- Drives a machine's rack from the end of a gearhead shaft.
- Datum: shaft axis and the part's front end, z to the rear.
- Rack: module 1, 20°, 10 mm wide, centred at z = 5, pitch line 20 mm from the axis.
- Shaft: 12.015 mm across from z = 0.5 to a square 14 mm shoulder at z = 20.
- Key in the shaft: 4 mm wide, z = 2 to 18, its top 7.5 mm from the axis.
- An 18 mm washer under an M4 screw clamps the front end.
- Torque 5 N m, 15 N m at peak, with frequent reversals that must not work the key loose. Speed 120 r/min.
- Open to dust and light oil mist.
- 3,000 a year.

A pitch radius of 20 mm at module 1 means 40 teeth, 42 mm over the tips. Peak torque puts 15/0.02 = 750 N on a tooth. Over 10 mm of face that is about 190 MPa at the root, which hardened C45 carries. Blackening gives light protection against rust.

The blank is turned, the teeth are hobbed and the keyway is broached. The hub behind the teeth is 35 mm across, below the 37.5 mm root circle, so the hob runs out freely. A 0.8 mm radius joins the two.

The 12 mm bore is shrunk on with 0.015 mm of interference. Over about 19 mm of contact this grips with an estimated 50 N m, so friction takes the reversals. The keyway ends 7.8 mm from the axis, 0.3 mm above the key, which therefore never lifts the hub off centre. The teeth are thinned by 0.08 mm for play in the rack.

The model, in FreeCAD:

```python
"""Pinion."""

import math
import FreeCAD as App
import Part
from FreeCAD import Vector

LEAD = 0.4
PINION_MODULE, PINION_TEETH, PINION_BACKLASH = 1, 40, 0.08
PINION_FACE, PINION_LENGTH, PINION_HUB = 10, 20, 35
HUB_ROOT_R = 0.8
SHAFT_END = 12
KEY = 4
KEYWAY_TO = 7.8
PRESSURE_ANGLE = 20

AXIS = Vector(0, 0, 1)


def polar(r, angle):
    return Vector(r * math.cos(math.radians(angle)), r * math.sin(math.radians(angle)), 0)


def flank(module, teeth, low, high, thinned):
    """An involute flank from radius low to high: (radius, degrees from the tooth's middle)."""
    alpha = math.radians(PRESSURE_ANGLE)
    base = module * teeth / 2 * math.cos(alpha)
    half = (math.pi * module / 2 - thinned) / (module * teeth) + math.tan(alpha) - alpha
    first, last = (math.sqrt(max(r / base, 1) ** 2 - 1) for r in (low, high))
    rolls = [math.sqrt(first**2 + (last**2 - first**2) * (k / 4) ** 1.5) for k in range(5)]
    return [(base * math.hypot(1, t), math.degrees(half - t + math.atan(t))) for t in rolls]


def spline(points):
    curve = Part.BSplineCurve()
    curve.interpolate(points)
    return curve.toShape()


def tooth_gaps(module, teeth, thinned, height, z=-0.5):
    """What the hob takes from a blank."""
    low, tip = module * (teeth / 2 - 1.25), module * (teeth / 2 + 1.05)
    side = flank(module, teeth, low, tip, thinned)
    foot_angle, tip_angle, step = side[0][1], side[-1][1], 360 / teeth
    near = [polar(r, t) for r, t in side]
    far = [polar(r, step - t) for r, t in side]
    near_root, far_root = polar(low, foot_angle), polar(low, step - foot_angle)
    outline = Part.Wire([
        Part.Arc(near_root, polar(low, step / 2), far_root).toShape(),
        Part.LineSegment(far_root, far[0]).toShape(),
        spline(far),
        Part.Arc(far[-1], polar(tip, step / 2), near[-1]).toShape(),
        spline(near),
        Part.LineSegment(near[0], near_root).toShape(),
    ])
    gap = Part.Face(outline).extrude(Vector(0, 0, height))
    gap.translate(Vector(0, 0, z))
    return [gap.rotated(Vector(), AXIS, k * step) for k in range(teeth)]


tip_r = PINION_MODULE * (PINION_TEETH + 2) / 2
hub_r = PINION_HUB / 2
bore_r = SHAFT_END / 2

# Half section (r, z) of the blank, with its proud corners chamfered
section = [
    (tip_r - LEAD, 0),
    (tip_r, LEAD),
    (tip_r, PINION_FACE - LEAD),
    (tip_r - LEAD, PINION_FACE),
    (hub_r, PINION_FACE),
    (hub_r, PINION_LENGTH - LEAD),
    (hub_r - LEAD, PINION_LENGTH),
    (bore_r + LEAD, PINION_LENGTH),
    (bore_r, PINION_LENGTH - LEAD),
    (bore_r, LEAD),
    (bore_r + LEAD, 0),
]
points = [Vector(r, 0, z) for r, z in section]
pinion = Part.Face(Part.makePolygon(points + points[:1])).revolve(Vector(), AXIS, 360)
# The seam of the blank lies in a tooth gap, so that every tooth has whole faces
pinion.rotate(Vector(), AXIS, 180 / PINION_TEETH)

hub_root = [
    e for e in pinion.Edges
    if isinstance(e.Curve, Part.Circle)
    and abs(e.Curve.Center.z - PINION_FACE) < 0.01
    and abs(e.Curve.Radius - hub_r) < 0.01
]
pinion = pinion.makeFillet(HUB_ROOT_R, hub_root)

pinion = pinion.cut(tooth_gaps(PINION_MODULE, PINION_TEETH, PINION_BACKLASH, PINION_FACE + 1))
pinion = pinion.cut(Part.makeBox(KEYWAY_TO, KEY, PINION_LENGTH, Vector(0, -KEY / 2, 0)))

result = pinion
Part.show(result)
```
